- Lets staff jack up, hoist or tow a driverless vehicle of up to 520 kg empty.
- It sits under a chassis rail, an S235 tube 50 mm wide with a 4 mm wall, whose underside is 94.5 mm above the floor.
- A skirt hides the rails, with its face 135 mm out from the rail's middle. Its lower edge is 30 mm above the floor and turns 30 mm inward. Nothing may hang lower.
- A toe jack must reach it from outside with the skirt on, its pad slid in under that edge.
- With the skirt off, a shackle must go through it; allow a 32 mm hole.
- Load: 5 kN upward from the jack. In a sling two of the four may carry everything, 2.6 kN each, also pulling sideways.
- 480 a year, indoors.

One plate can serve both uses: its lower edge for the jack and a hole for the shackle. I laser-cut it from 19.05 mm S235 and weld it along the middle of the rail.

It is 64.5 mm high, so its foot ends level with the skirt's edge, where a jack pad meets it without hunting. The skirt's edge lies at the same height, so the jack needs a toe that is under 30 mm high, reaches 145 mm in and has its pad raised at the end; a flat toe would lift the skirt too. The top is 80 mm long for the weld and the foot 56 mm, with its corners rounded by 8 mm.

The 32 mm eye is at half height. There the plate is 68 mm long, which leaves 18 mm on each side of the hole, or 686 mm² in all; the jack's 5 kN gives 7 MPa. A sling that pulls across the plate is the harder case: 2.6 kN at 32 mm below the rail, on a root of 80 × 19.05 mm, gives 17 MPa. The rail's 4 mm wall is weaker than the plate. Taken as a strip 80 mm long that rests on the tube's sides, 46 mm apart, it bears 158 MPa at the plate's edges under the jack and 114 MPa under that sling; S235 yields at 235 MPa, so it holds. The thickness also gives the jack a foot that doesn't cut into its pad.

CAD program (CadQuery, mm):

```python
"""Lifting lug. Its foot takes the raised pad of a toe jack, slid under the skirt; with the side skirts off, its eye takes a shackle for hoisting or towing.
The origin is at the middle of its top edge, on the rail's underside; y points up, and z across the vehicle."""

import cadquery as cq

THIN = 1.52
PLATE_19 = 19.05
FLOOR_GAP = 30
PAN_TOP = 196
FRAME_TUBE = (50, 100, 4)
FRAME_TOP = PAN_TOP - THIN
FRAME_BOTTOM = FRAME_TOP - FRAME_TUBE[1]
LIFT_LUG = (80, 56)
LIFT_EYE = 32

(top, foot), high = LIFT_LUG, FRAME_BOTTOM - FLOOR_GAP
lug = (
    cq.Workplane("XY")
    .polyline([(-top / 2, 0), (-foot / 2, -high), (foot / 2, -high), (top / 2, 0)])
    .close()
    .extrude(PLATE_19 / 2, both=True)
    .edges("|Z")
    .edges("<Y")
    .fillet(8)
    .faces(">Z")
    .workplane(origin=(0, -high / 2, 0))
    .hole(LIFT_EYE)
)

result = lug
```
